Under a roller conveyor's side rail hangs the chain that comes from the gearmotor. Hands must be kept out of it. Please design the housing, 200 a year.

Datum: the rail's outer lower edge; X along the rail from the housing's left end, Y inward, Z down. The rail's underside is the roof as far as Y = 36, and a tray beside the rail, 6 mm higher, closes the rest. A welded motor plate, 186 mm wide and 170 mm high, closes the back at Y = 66. The motor's sprocket sits at X = 90, Z = 81, and the chain runs up from it behind the rail, at Y = 49. Four motor bolts stand 110 mm apart in a square round the sprocket and must be reached from the front. A removable cover of 174 × 162 mm, centred at X = 93, Z = 82, has M5 screws 152 × 140 mm apart. A round socket with a 20 mm thread goes in the left side at Y = 42, Z = 128.

The housing helps carry the 7 kg motor and a chain pull of 1.1 kN.

Front, two sides and floor are needed; rail, tray and motor plate close the rest, but for a 6 mm slit under the tray. The chain runs about 12 mm in from it at the nearest, and a slit of that width needs 10 mm to keep fingertips off. One blank of 3 mm S235, laser-cut and folded three times, gives all four walls. It is welded to the rail and the motor plate, and so braces the plate against the chain pull. It is painted with the frame.

Outside it measures 186 × 66 × 170 mm, which brings the front flush with the rail's edge. The sides end 4 mm above the floor, and the floor ends 4 mm inside each side, so the folds do not run into each other.

The front opening is 132 × 142 mm. It exposes all four motor bolts and still leaves a border for the cover's screws. They turn into pressed-in M5 nuts. These have hardly more thread than the 3 mm sheet would, but it is hardened and lasts longer under a cover that is opened often. The socket gets a 20.5 mm hole.

The part in build123d (millimetres):

```python
"""Drive box. Hangs under the conveyor's side rail and shuts in the motor's chain.
The brief's datum lies at X 240, Y -986, Z 428 here, and Z points up."""

from collections import namedtuple
from math import atan2, degrees, dist
from build123d import *

def corners(a, b, about=(0, 0)):
    return [(about[0] + i * a, about[1] + j * b) for i in (-1, 1) for j in (-1, 1)]


PITCH = {3: 0.5, 4: 0.7, 5: 0.8, 6: 1, 8: 1.25, 10: 1.5, 12: 1.75, 16: 2, 20: 2.5}
TAP_DRILL = {3: 2.5, 4: 3.3, 5: 4.2, 6: 5, 8: 6.8, 10: 8.5, 12: 10.2, 16: 14, 20: 17.5}
CLINCH = {4: (5.4, 7.9, 2), 5: (6.4, 8.7, 2), 6: (8.7, 11, 4)}  # self-clinching nuts: shank, body, height
PORT = 12
PORT_PITCH = 1.5
PORT_THREAD = 13
PORT_DRILL = PORT - PORT_PITCH
LEAD_IN = 1
NEAR_Y = -950
RAIL_Z0 = 428
RAIL_W = 36
DRIVE_X = (240, 426)
DRIVE_Z0 = 258
DRIVE_T = 3
MOTOR_PLATE_Y = NEAR_Y + 30
DRIVE_COVER_AT = (sum(DRIVE_X) / 2, 346)
DRIVE_OPENING = (132, 142)
DRIVE_COVER_SCREWS = corners(76, 70, DRIVE_COVER_AT)
Cut = namedtuple("Cut", "kind side at size top depth cored frame", defaults=(0, 0, Location()))
FACE_LIFT, DRILL_POINT = 9, 0.3


def point(side, at, level):
    """A place given by two coordinates and a level along that side's axis."""
    values = list(at)
    values.insert("XYZ".index(side[1]), level)
    return Vector(values)


def outward(side):
    return point(side, (0, 0), 1 if side[0] == "+" else -1)


def mouth(side, at, level):
    return Plane(point(side, at, level), x_dir=point(side, (1, 0), 0), z_dir=outward(side))


def tap_run_out(size):
    return 3 * PITCH[size]


def hole_profile(cut):
    """The corners (radius, z) of a round cut, from its mouth inward."""
    r, floor = cut.size / 2, -cut.depth
    if cut.kind == "seat":
        return [(r + LEAD_IN, 0), (r, -LEAD_IN), (r, floor), (0, floor)]
    if cut.kind == "lead-in":
        return [(r + LEAD_IN, 0), (r - LEAD_IN, -2 * LEAD_IN), (0, -2 * LEAD_IN)]
    if cut.kind == "tap":
        core, end = TAP_DRILL[cut.size] / 2, floor - tap_run_out(cut.size)
        return [(r, 0), (r, floor), (core, floor), (core, end), (0, end)]
    if cut.kind == "port":
        core, end = PORT_DRILL / 2, -PORT_THREAD - 2 * PORT_PITCH
        step = [(core, end), (r, end - 2 * DRILL_POINT * (core - r))] if r < core else []
        return [(PORT / 2, 0), (PORT / 2, -PORT_THREAD), (core, -PORT_THREAD), *step, (r, floor), (0, floor - DRILL_POINT * cut.size)]
    return [(r, 0), (r, floor), (0, floor - DRILL_POINT * cut.size * (cut.kind == "blind"))]


def machine(cuts):
    """Cuts features into the part that is being built. Kinds: face, seat (H7, with a lead-in), lead-in, pocket, slot (between its two places),
    drill, blind, ream, dowel (blind, reamed), tap, tap through, gland, port."""
    for cut in cuts:
        if cut.kind == "slot":
            (x0, y0), (x1, y1) = cut.at
            shape = Rot(0, 0, degrees(atan2(y1 - y0, x1 - x0))) * slot((0, 0), dist(*cut.at) + cut.size, cut.size)
            add(Solid.extrude(shape, (0, 0, -cut.depth)).moved(mouth(cut.side, ((x0 + x1) / 2, (y0 + y1) / 2), cut.top).location), mode=Mode.SUBTRACT)
            continue
        if cut.kind == "face" and isinstance(cut.size, tuple):
            tool = block((-cut.size[0] / 2, cut.size[0] / 2), (-cut.size[1] / 2, cut.size[1] / 2), (0, FACE_LIFT))
        elif cut.kind == "face":
            tool = rod("Z", (0, 0), cut.size, 0, FACE_LIFT)
        else:
            tool = turned([(0, 0), *hole_profile(cut)])
        add([tool.moved(cut.frame * mouth(cut.side, at, cut.top).location) for at in cut.at], mode=Mode.SUBTRACT)


def turned(profile):
    """A solid of revolution about Z from (radius, z) corners."""
    with BuildPart() as part:
        revolve(Plane.XZ * outline(profile), axis=Axis.Z)
    return part.part


def block(x, y, z):
    return Solid.make_box(x[1] - x[0], y[1] - y[0], z[1] - z[0], Plane((x[0], y[0], z[0])))


def rod(side, at, d, start, end):
    """A cylinder along an axis, between two levels."""
    return Solid.make_cylinder(d / 2, abs(end - start), mouth("+" + side, at, min(start, end)))


def outline(points, radius=0):
    """A closed polygon; a third number in a corner is its own radius."""
    face = Face(Wire.make_polygon([p[:2] for p in points]))
    for p in points:
        if r := (p[2] if len(p) > 2 else radius):
            face = face.fillet_2d(r, [face.vertices().sort_by_distance((*p[:2], 0))[0]])
    return face if face.normal_at().Z > 0 else -face


def oblong(size, about=(0, 0), radius=0):
    a, b, c, d = corners(size[0] / 2, size[1] / 2, about)
    return outline([a, c, d, b], radius)


def slot(about, length, width):
    with BuildSketch() as sketch:
        with Locations(about):
            SlotOverall(length, width)
    return sketch.sketch.face()


def folded(points, t):
    """The section of a strip of thickness t, folded square at the corners of a line that runs along its right-hand face."""
    ways = [(Vector(b) - Vector(a)).normalized() for a, b in zip(points, points[1:])]
    lefts = [Vector(-w.Y, w.X) * t for w in ways]
    turns = [a.cross(b).Z for a, b in zip(ways, ways[1:])]
    shifts = [lefts[0], *[a + b for a, b in zip(lefts, lefts[1:])], lefts[-1]]
    right = [(*p, r) for p, r in zip(points, [0, *[2 * t if s > 0 else t for s in turns], 0])]
    left = [(p[0] + s.X, p[1] + s.Y, r) for p, s, r in zip(points, shifts, [0, *[t if s > 0 else 2 * t for s in turns], 0])]
    return outline(right + left[::-1])


def holes(side, places, d, top, depth):
    return Cut("drill", side, places, d, top, depth)


DRIVE_FACE = NEAR_Y - RAIL_W
DRIVE_SOCKET, DRIVE_SOCKET_D = (DRIVE_FACE + 42, 300), 20

(x0, x1), relief = DRIVE_X, 2 * DRIVE_T + 1
sides = folded([(x0, MOTOR_PLATE_Y), (x0, DRIVE_FACE), (x1, DRIVE_FACE), (x1, MOTOR_PLATE_Y)], DRIVE_T)
floor = folded([(DRIVE_FACE, RAIL_Z0), (DRIVE_FACE, DRIVE_Z0), (MOTOR_PLATE_Y, DRIVE_Z0)], DRIVE_T)
with BuildPart() as part:
    extrude(Plane.XY.offset(DRIVE_Z0 + relief) * sides, RAIL_Z0 - DRIVE_Z0 - relief)
    extrude(Plane.YZ.offset(x0 + relief) * floor, x1 - x0 - 2 * relief, dir=(1, 0, 0))
    extrude(Plane.XZ.offset(-DRIVE_FACE) * oblong(DRIVE_OPENING, DRIVE_COVER_AT, 4), -DRIVE_T, mode=Mode.SUBTRACT)
    machine([holes("-Y", DRIVE_COVER_SCREWS, CLINCH[5][0], DRIVE_FACE, DRIVE_T), holes("-X", [DRIVE_SOCKET], DRIVE_SOCKET_D + 0.5, x0, DRIVE_T)])

result = part.part
```
